- The hand of a toy robot, open like a spanner, that should look rolled and bent from dough.
- Datum: the end face of the forearm; distances along the arm in mm.
- Cuff: foam, from 0 to 5.0, 9.9 across, with a 3.05 square hole through it. Its outer end will be moulded to seat the claw.
- Forearm: its own square peg fills the hole from 0 to 2.4.
- The claw's plane must follow the square hole, because that sets the pose.
- An antenna stands about 12 to one side of the arm's axis.
- An ornament with nothing to grip; it must be soft if it pokes someone, and have no sharp ends.
- Two in each toy, both alike: 200,000 a year.

Soft and blunt points to cured EVA foam, and the dough look points to one round bar bent into a U. The bar is 3.8 mm thick, bowed at 3.7 mm radius. Its two fingers flare 18° outward and end in 4.8 mm balls, with a fillet at each neck. The balls leave no sharp end and keep the opening 4.4 mm wide. Over the balls the claw is 14 mm wide, so it stays about 5 mm clear of the antenna.

The bow starts at 4.0, so it sinks 1 mm into the cuff and has a seat to bond to. From it a 3.0 mm square peg reaches back to 2.55, which stops 0.15 mm short of the forearm's peg and leaves room for glue. Being square, it keeps the claw from twisting. It would also enter a quarter turn off, but then the bow does not drop into its seat, so peg and seat together fix the claw's plane.

The peg holds only 1.45 mm beyond the bow. A hard tug will part the bond, and a loose claw, 14 mm wide and 11.6 mm long, can choke a small child. I accept that for an ornament only if the toy is sold for ages 3 and up, with the small-parts warning. The mould parts in the plane of the fingers.

The part in CadQuery (millimetres):

```python
"""Claw. Y runs outward along the arm, and the forearm's end face, the brief's datum, is at Y = 14.8 (CUFF_FROM)."""

import math
import cadquery as cq

FIT = 0.15
LEAD_IN = 0.3
ARM_PEG = 3.0
ARM_PEG_LENGTH = 2.4
CUFF_FROM = 14.8
CLAW_ROOT, CLAW_D, CLAW_BEND, CLAW_FLARE, CLAW_FINGER, CLAW_TIP_D = 20.7, 3.8, 3.7, 18, 3.5, 4.8


def arm_peg(start, end):
    """A square peg along Z, with a lead-in at its end."""
    return (
        cq.Workplane("XY", origin=(0, 0, start))
        .rect(ARM_PEG, ARM_PEG)
        .extrude(end - start)
        .faces(">Z" if end > start else "<Z")
        .edges()
        .chamfer(LEAD_IN)
    )


def make_claw():
    flare = math.radians(CLAW_FLARE)
    bow_y = CLAW_ROOT + CLAW_BEND
    bend_x = CLAW_BEND * math.cos(flare)
    bend_y = bow_y - CLAW_BEND * math.sin(flare)
    tip_x = bend_x + CLAW_FINGER * math.sin(flare)
    tip_y = bend_y + CLAW_FINGER * math.cos(flare)

    path = (
        cq.Workplane("XY")
        .moveTo(-tip_x, tip_y)
        .lineTo(-bend_x, bend_y)
        .threePointArc((0, CLAW_ROOT), (bend_x, bend_y))
        .lineTo(tip_x, tip_y)
    )
    left, right = (
        cq.Plane(
            origin=(side * tip_x, tip_y, 0),
            xDir=(0, 0, 1),
            normal=(side * math.sin(flare), math.cos(flare), 0),
        )
        for side in (-1, 1)
    )

    claw = cq.Workplane(left).circle(CLAW_D / 2).sweep(path)
    for finger in (left, right):
        claw = claw.union(cq.Workplane(finger).sphere(CLAW_TIP_D / 2))

    necks = claw.edges("%CIRCLE").filter(
        lambda e: abs(e.radius() - CLAW_D / 2) < 0.01 and e.Center().y > bow_y
    )
    claw = necks.fillet(CLAW_TIP_D / 2)

    peg = arm_peg(CLAW_ROOT, CUFF_FROM + ARM_PEG_LENGTH + FIT)
    return claw.union(peg.rotate((0, 0, 0), (1, 0, 0), -90))


result = make_claw()
```
